The steering pivot of our research car is a 25 mm shaft in two sealed ball bearings, 25 x 47 x 12. Please design the spacer between their inner rings.

The housing's two shoulders for the outer rings are 96 mm apart, and between them its bore is 42 mm. The inner rings are 32 mm across at their faces; seals and outer rings must not be touched. An M8 screw in the shaft's end clamps levers, inner rings and spacer into one stack with about 16 kN. The whole stack then swings 27 degrees each way.

During assembly both bearings are pressed in first, with the spacer loose between them. The shaft comes last, from above. It has a 1 mm chamfer and must find its way through blind. We make 20 a year.

Length comes first: 96 mm, equal to the distance between the shoulders, so that clamping the inner rings does not load the balls sideways.

The ends are 32 mm across, to bear on the inner rings alone. With a bore of 25.275 mm the end face is 302 mm², and 16 kN presses it with 53 MPa. That is easy for 6061-T6 aluminium.

A plain 32 mm tube would drop 5 mm off centre in the 42 mm bore, and the shaft would strike its end. So a band 20 mm long in the middle keeps the full 41.275 mm of the tube it is made from. It can sag by only 0.36 mm, which the shaft's chamfer picks up, and it still turns freely in the housing.

The work is short: thick tube is faced to length and turned down at both ends, with a taper up to the band. Tumbling takes off the burrs.

The model, in FreeCAD:

```python
"""Bearing spacer."""

import FreeCAD as App
import Part
from FreeCAD import Vector

SPACER_L, SPACER_D, SPACER_BORE, SPACER_PILOT_D, SPACER_PILOT_L = 96, 32, 25.275, 41.275, 20


def turned(profile):
    """Revolves a profile of (radius, z) about z."""
    points = [Vector(r, 0, z) for r, z in profile]
    face = Part.Face(Part.makePolygon(points + points[:1]))
    return face.revolve(Vector(0, 0, 0), Vector(0, 0, 1), 360)


SPACER_STEP = (SPACER_L - SPACER_PILOT_L) / 2
SPACER_END = [(SPACER_D / 2, 0), (SPACER_D / 2, SPACER_STEP - 5), (SPACER_PILOT_D / 2, SPACER_STEP)]
SPACER_FAR_END = [(r, SPACER_L - z) for r, z in SPACER_END]


def make_bearing_spacer():
    """Its band centres it in the housing until the shaft is in."""
    return turned([(SPACER_BORE / 2, 0), *SPACER_END, *SPACER_FAR_END[::-1], (SPACER_BORE / 2, SPACER_L)])


result = make_bearing_spacer()
Part.show(result)
```
